A clock's mainspring is wound through a ratchet, and this part stops the ratchet from running back. Seen from the front, with the ratchet's centre as datum:

- The ratchet has 15 teeth with radial locking faces, 6.9 mm tip and 5.4 mm root radius. It is 1.9 mm thick, and its front is 0.2 mm behind a fixed plate.
- The spring drives it anticlockwise with up to 0.6 N m.
- The part swings on a 2.7 mm stud at (-1.3, 9.3), with 1.82 mm between plate and stud head.
- A 0.6 mm wire spring presses on its back near (4.8, 6.6).
- To let the mainspring down, a finger tool must reach it through a window in the plate, from x = -10.7 to -4.7 and y = -2 to 11, and lift it out.
- It must not work loose under load.

One per clock, 1,000 a year.

At the tooth's tip, 6.9 mm from the ratchet's centre, 0.6 N m makes 600 / 6.9 = 87 N. So the nose should push almost straight at the stud. It meets a tooth 54 degrees round from the x axis. The line of force passes about 0.3 mm to the lifting side of the stud, 6.5 mm away; friction of 0.3 / 6.5 = 0.05 holds the nose in, and oiled steel gives about 0.1.

The nose covers 0.85 mm of the tooth's height. A heel rests 0.02 mm above the next tooth's tip and keeps the nose off the root. On the other side of the stud, a tail ends at (-7, 5.2), within the window; pressing it lifts the nose.

The click is laser-cut from 1.52 mm C45 steel, which leaves 0.3 mm of end play, then hardened to 48 HRC against wear and polished. Its hole is 2.9 mm, loose enough on the stud to be left as cut.

The part in CadQuery (millimetres):

```python
"""Click, seen from the front. The ratchet's centre is at BARREL, not at the origin, and z runs forward from the click's rear face. Its tail is pressed through the plate's window to let the spring down, and then stops on the ratchet."""

from math import cos, radians, sin
import cadquery as cq


def polar(r, angle, about=(0, 0)):
    return about[0] + r * cos(radians(angle)), about[1] + r * sin(radians(angle))


PLATE_T = 1.52
BARREL = (21, 11)
RATCHET_TEETH = 15
RATCHET_R = 6.9
RATCHET_ROOT = 5.4
CLICK = (19.7, 20.3)
CLICK_TAIL = (14, 16.2)
CLICK_ANGLE = 54
CLICK_PIVOT = 2.7
CLICK_BACK = polar(RATCHET_R + 1.2, CLICK_ANGLE, BARREL)  # where its spring bears

boss = 2.3
nose = polar(RATCHET_ROOT + 0.65, CLICK_ANGLE + 0.4, BARREL)
rest, knee = polar(RATCHET_R + 0.02, CLICK_ANGLE + 360 / RATCHET_TEETH, BARREL), polar(RATCHET_R + 1.4, 126, BARREL)
click = (
    cq.Workplane("XY")
    .polyline([nose, CLICK_BACK, polar(boss + 0.6, 50, CLICK), polar(boss + 0.6, 115, CLICK), CLICK_TAIL, knee, polar(boss, -95, CLICK), rest])
    .close()
    .extrude(PLATE_T)
    .union(cq.Workplane("XY").moveTo(*CLICK).circle(boss).extrude(PLATE_T))
    .faces(">Z")
    .workplane(origin=(*CLICK, PLATE_T))
    .hole(CLICK_PIVOT + 0.2)
)

result = click
```
